At the undriven end of each track of a duct washing robot, a wheel guides an 06B-1 chain (pitch 9.525, rollers 6.35, 5.72 between the inner plates) whose two runs must stay parallel from a 29-tooth driving wheel. It sits on an axle end 9.94 mm thick and 4.7 long, against a 15 mm shoulder, and is held by an M5 screw with a 15 mm washer; the chain loads it with up to 550 N in hot water, grease and alkaline cleaner. With the wheel in place, a 3 mm hexagon key must reach one screw behind it 21 mm from the axle's centre and another at 44 mm. We need 200 a year.

Parallel runs call for the same 29 teeth as the driving wheel, on a pitch circle of 88.1 mm. The wheel is laser cut from 304 stainless, which stands the wash, and then machined. At 5 mm thick it leaves 0.7 mm of side play between the chain's plates, and bevelled teeth help the links on.

The wheel passes no torque to its axle, so a plain 10 mm round seat is enough. At 550 N its pressure is 550 / (10 x 4.7) = 12 MPa. Because the wheel is 0.3 mm thicker than the seat is long, the screw clamps the wheel and not the axle's end.

Four 9 mm holes on a 20 mm radius open the band from 15.5 to 24.5 mm, so the key reaches the nearer screw after an eighth of a turn at most. The farther screw lies on the pitch circle, where the key passes between two teeth.

CAD program (CadQuery, mm):

```python
"""Idler sprocket."""

import math
import cadquery as cq

LEAD_IN = 0.4
PITCH = 9.525
TEETH = 29
ROLLER = 6.35
PITCH_R = PITCH / 2 / math.sin(math.pi / TEETH)
SPROCKET_T, SPROCKET_OD, TOOTH_BEVEL = 5, 92, 0.8
ACCESS_R, ACCESS_D, ACCESS_START = 20, 9, 3  # four holes in an idler let a key through to its clamp screw
SEAT_D = 10


def polar(r, angle):
    return r * math.cos(math.radians(angle)), r * math.sin(math.radians(angle))


def ring_of(r, count, start=45):
    return [polar(r, start + 360 * k / count) for k in range(count)]


def toothed_plate():
    """ISO 606 tooth form; a gap points along X."""
    seat, flank, span = 0.51 * ROLLER, 0.12 * ROLLER * (TEETH + 2), math.radians(68 - 45 / TEETH)
    end = (PITCH_R - seat * math.cos(span), seat * math.sin(span))
    cx, cy = PITCH_R - (seat + flank) * math.cos(span), (seat + flank) * math.sin(span)
    far, rim = math.hypot(cx, cy), SPROCKET_OD / 2 + 0.2
    tip = polar(rim, math.degrees(math.atan2(cy, cx) - math.acos((far ** 2 + rim ** 2 - flank ** 2) / (2 * far * rim))))
    gap = (
        cq.Workplane("XY")
        .moveTo(*end)
        .radiusArc(tip, -flank)
        .lineTo(rim + 1, 0)
        .lineTo(tip[0], -tip[1])
        .radiusArc((end[0], -end[1]), -flank)
        .threePointArc((PITCH_R - seat, 0), end)
        .close()
        .extrude(SPROCKET_T)
        .val()
    )
    gaps = cq.Workplane("XY").polarArray(0, 0, 360, TEETH).eachpoint(lambda loc: gap.moved(loc))
    return cq.Workplane("XY").circle(SPROCKET_OD / 2).extrude(SPROCKET_T).cut(gaps)


ACCESS_HOLES = ring_of(ACCESS_R, 4, ACCESS_START)
BEVEL_R = SPROCKET_OD / 2 - TOOTH_BEVEL * math.tan(math.radians(60))
BEVEL_H = TOOTH_BEVEL * (1 + math.tan(math.radians(30)))

blank = (
    cq.Workplane("XZ")
    .polyline([
        (0, 0),
        (BEVEL_R, 0),
        (SPROCKET_OD / 2 + TOOTH_BEVEL, BEVEL_H),
        (SPROCKET_OD / 2 + TOOTH_BEVEL, SPROCKET_T - BEVEL_H),
        (BEVEL_R, SPROCKET_T),
        (0, SPROCKET_T),
    ])
    .close()
    .revolve(360, (0, 0), (0, 1))
)

wheel = toothed_plate().intersect(blank)
wheel = wheel.cut(cq.Workplane("XY").circle(SEAT_D / 2).extrude(SPROCKET_T))

# The lead-in chamfer at the mouth of the bore
wheel = wheel.faces("<Z").edges(cq.selectors.NearestToPointSelector((0, 0, 0))).chamfer(LEAD_IN)

wheel = wheel.cut(cq.Workplane("XY").pushPoints(ACCESS_HOLES).circle(ACCESS_D / 2).extrude(SPROCKET_T))

result = wheel
```
